This part leads air from a robot vacuum's dust bin to its fan. Sizes are in mm from the floor under the middle of the wheel axle, x right, y forward, z up.
- Bin: its outlet wall is centred on (-66.7, -48.0) and faces 20 degrees rearward of left. The window is 31 wide, from z 25.5 to 36. The bin slides up and down past a foam seal, 37 × 17 and 2.5 thick. It stands in a well, whose 2.3 wall lies between bin and duct, with its outer face 2.7 from the bin; a notch in that wall, at least 38.4 wide and up to z 39.6, makes room for the seal and its seat.
- Fan: vertical axis at (-99.5, -66.5), inlet bore 21, in a rubber seat for a 27 hole whose flange starts at z 39.
- Chassis: deck at z 22 under 1 mm of squeezed foam; two posts at (-122, -66) and (-99, -89) end at z 30, with 1.8 holes.
- Keep clear of the wheel arch (y above -40 where x is below -107, and above -30 where x is from -107 to -89), of its screw post of radius 3.4 at (-100, -34.8) and of a gear case of radius 21 about (-58, -92).
- Load: 20 kPa of suction and a 160 g fan on top.
- 50,000 a year.

The path must turn from a sideways window to an upward inlet within 16 mm of height. A closed pipe would need a lost core or a weld, so the duct is a hood that is open below, and the chassis deck closes it. It can then be moulded in PC-ABS with one core and a slide for the window.

Suction helps here: 0.02 N/mm² on about 1,850 mm² presses the hood on its foam with 37 N. Two screwed ears are therefore enough. With 1.6 walls and a 2 mm roof, bending stays at a few MPa.

The window's 305 mm², measured across the flow, is close to the 346 mm² of the fan's bore, so neither throttles the other. The plan stays about 42 wide from bin to fan, with its corners cut back for the wheel arch and the gear case. A raised flat, 37 wide, carries the bin's seal and squeezes it by about a third.

The model, in CadQuery:

```python
"""Fan duct. The chassis floor closes it below, through a gasket."""

import math
import cadquery as cq

SKIN = 3
WALL = 2
DRAFT = 0.6
FLOOR_Z = 19  # underside of the chassis floor
DECK_Z = FLOOR_Z + SKIN


def polar(r, angle, at=(0, 0)):
    return at[0] + r * math.cos(math.radians(angle)), at[1] + r * math.sin(math.radians(angle))


BIN_X, BIN_REAR, OUTLET_WAY = 74.7, (60.4, -67.9), 200  # the bin's left rear wall faces the fan
OUTLET_WALL = [(-BIN_REAR[0], BIN_REAR[1]), polar((BIN_X - BIN_REAR[0]) / math.sin(math.radians(OUTLET_WAY - 180)), OUTLET_WAY - 90, (-BIN_REAR[0], BIN_REAR[1]))]
OUTLET_AT = [(a + b) / 2 for a, b in zip(*OUTLET_WALL)]
GASKET_FITTED = 1
GASKET_WEB = 3.1
OUTLET_W, OUTLET_Z = 31, (25.5, 36)
FAN_AT = (-99.5, -66.5)
DUCT = [polar(2.3, OUTLET_WAY, OUTLET_WALL[1]), (-83, -29.4), (-95, -39), (-106, -42), (-118, -57), (-118, -76), (-108, -85), (-88, -85), (-76, -77), polar(2.3, OUTLET_WAY, OUTLET_WALL[0])]
DUCT_Z, DUCT_SCREWS, DUCT_EAR_Z = 39, [(-122, -66), (-99, -89)], 30
SHEET = 400  # more than any piece


def poly(points, r):
    return cq.Sketch().polygon([*points, points[0]]).vertices().fillet(r)


def hull(plane, a, ra, b, rb):
    """Two circles and their common tangents."""
    way = math.degrees(math.atan2(b[1] - a[1], b[0] - a[0]))
    half = math.degrees(math.acos((ra - rb) / math.dist(a, b)))
    return (
        plane.moveTo(*polar(ra, way + half, a))
        .threePointArc(polar(ra, way + 180, a), polar(ra, way - half, a))
        .lineTo(*polar(rb, way - half, b))
        .threePointArc(polar(rb, way, b), polar(rb, way + half, b))
        .close()
    )


def inset(points, by):
    """The corners of a counterclockwise outline whose sides are moved inward."""
    normals = [((a[1] - b[1]) / math.dist(a, b), (b[0] - a[0]) / math.dist(a, b)) for a, b in zip(points, [*points[1:], points[0]])]
    corners = []
    for (x, y), m, n in zip(points, [normals[-1], *normals], normals):
        k = by / (1 + m[0] * n[0] + m[1] * n[1])
        corners.append((x + k * (m[0] + n[0]), y + k * (m[1] + n[1])))
    return corners


DUCT_FOOT_Z, SEAL_X = DECK_Z + GASKET_FITTED, 0.8


def at_outlet(x0, x1, width):
    """Drawn with x outward from the middle of the left rear wall of the bin's well; x = 0 lies 0.9 outside the bin's own wall at the window."""
    plane = cq.Plane(origin=(*OUTLET_AT, DUCT_FOOT_Z), xDir=(*polar(1, OUTLET_WAY), 0), normal=(0, 0, 1))
    return cq.Workplane(plane).moveTo((x0 + x1) / 2, 0).rect(x1 - x0, width)


def air_port(x0, x1):
    """The window through the bin's and the duct's walls, between two depths; it is drawn along x."""
    width = OUTLET_W * abs(math.cos(math.radians(OUTLET_WAY)))
    return (
        cq.Workplane("XY")
        .box(2 * SHEET, width, OUTLET_Z[1] - OUTLET_Z[0])
        .edges("|X")
        .fillet(1)
        .translate((0, OUTLET_AT[1], sum(OUTLET_Z) / 2))
        .intersect(at_outlet(x0, x1, SHEET).extrude(DUCT_Z - DUCT_FOOT_Z))
    )


def duct_body():
    return cq.Workplane("XY", origin=(0, 0, DUCT_FOOT_Z)).placeSketch(poly(DUCT, 2)).extrude(DUCT_Z - DUCT_FOOT_Z, taper=DRAFT)


def duct_room():
    return cq.Workplane("XY", origin=(0, 0, DUCT_FOOT_Z)).placeSketch(poly(inset(DUCT, 1.6), 1)).extrude(DUCT_Z - WALL - DUCT_FOOT_Z, taper=DRAFT)


def duct_ear(ear):
    plane = cq.Workplane("XY", origin=(0, 0, DUCT_EAR_Z))
    return hull(plane, ear, 2.8, ((ear[0] + FAN_AT[0]) / 2, (ear[1] + FAN_AT[1]) / 2), 4).extrude(WALL)


SEAL_W = OUTLET_W + 2 * GASKET_WEB

duct = duct_body()
for ear in DUCT_SCREWS:
    duct = duct.union(duct_ear(ear))
duct = duct.union(at_outlet(SEAL_X - 0.1, 3.3, SEAL_W).extrude(DUCT_Z - DUCT_FOOT_Z, taper=DRAFT))  # seat of the seal
duct = duct.cut(duct_room()).cut(air_port(-1, 5))
duct = duct.cut(cq.Workplane("XY", origin=(*FAN_AT, DUCT_Z - WALL)).circle(27 / 2).extrude(WALL))
duct = duct.cut(cq.Workplane("XY", origin=(0, 0, DUCT_EAR_Z)).pushPoints(DUCT_SCREWS).circle(2.5 / 2).extrude(WALL))

result = duct
```
